A benchtop spin rinse dryer stands on a tub that catches leaking water, and this part is the tub's floor, lying flat on the bench. Measured from its centre, with y toward the rear, the 9.53 mm polypropylene walls have their inner faces at x = ±129.97 and y = ±231.97 mm, each with a groove 2 mm deep and 9.63 mm high, open at the bottom, for the floor's edge; four rubber isolators, 30 mm across with M8 threads 8.5 mm deep in their lower ends, stand on it at x = ±93 and y = -177.5 and 172.5 mm. The isolators carry the floating machinery, taken as 50 kg at most, also while two people lift the dryer, and 300 floors are needed a year.

The floor has to close the tub, hold four isolators and still lie flat. I rout it from 9.53 mm polypropylene sheet: it welds to walls of the same plastic, and 300 a year need no mould.

At 263.94 x 467.94 mm, its edges stand 2 mm deep in the walls' grooves, which locate it for hot-gas welding.

Four 9 mm holes take M8 screws from below. Their countersinks are 17.9 mm wide, so the heads lie flush; proud heads would make the dryer rock. A 16 mm screw reaches 16 - 9.53 = 6.5 mm into the isolator's 8.5 mm thread.

The worst load comes when the dryer is lifted. Each isolator then presses with 50 x 9.81 / 4 = 123 N, 37 mm from the side wall. If a strip 80 mm wide, less the countersink, carries this alone, the stress is 123 x 37 / (62 x 9.53² / 6) = 4.8 MPa, which polypropylene bears easily.

The model, in OpenSCAD:

```openscad
// Pedestal floor, with its underside at z = 0. Here y = 0 lies 277.5 mm in front of the floor's centre.

$fn = 96;

THREAD = 8;
CLEAR = 9;
SUNK_HEAD = 2.24;
BOARD = 9.53;
REBATE = 2;
PED_W = 279;
PED_FRONT = 36;
PED_BACK = 519;
PED_D = PED_BACK - PED_FRONT;
PED_Y = (PED_FRONT + PED_BACK) / 2;
FLOOR_W = PED_W - 2 * (BOARD - REBATE);
FLOOR_D = PED_D - 2 * (BOARD - REBATE);
ISOLATORS = [for (y = [100, 450], x = [-93, 93]) [x, y]];
eps = 0.01;

// Through hole for an ISO 10642 screw, with its head at z = 0 and its shank up.
module countersink() {
    head_r = SUNK_HEAD * THREAD / 2;
    translate([0, 0, -eps]) {
        cylinder(h = BOARD + 2 * eps, d = CLEAR);
        cylinder(h = head_r + eps, r1 = head_r + eps, r2 = 0);
    }
}

difference() {
    translate([-FLOOR_W / 2, PED_Y - FLOOR_D / 2, 0])
        cube([FLOOR_W, FLOOR_D, BOARD]);
    for (p = ISOLATORS)
        translate(p) countersink();
}
```
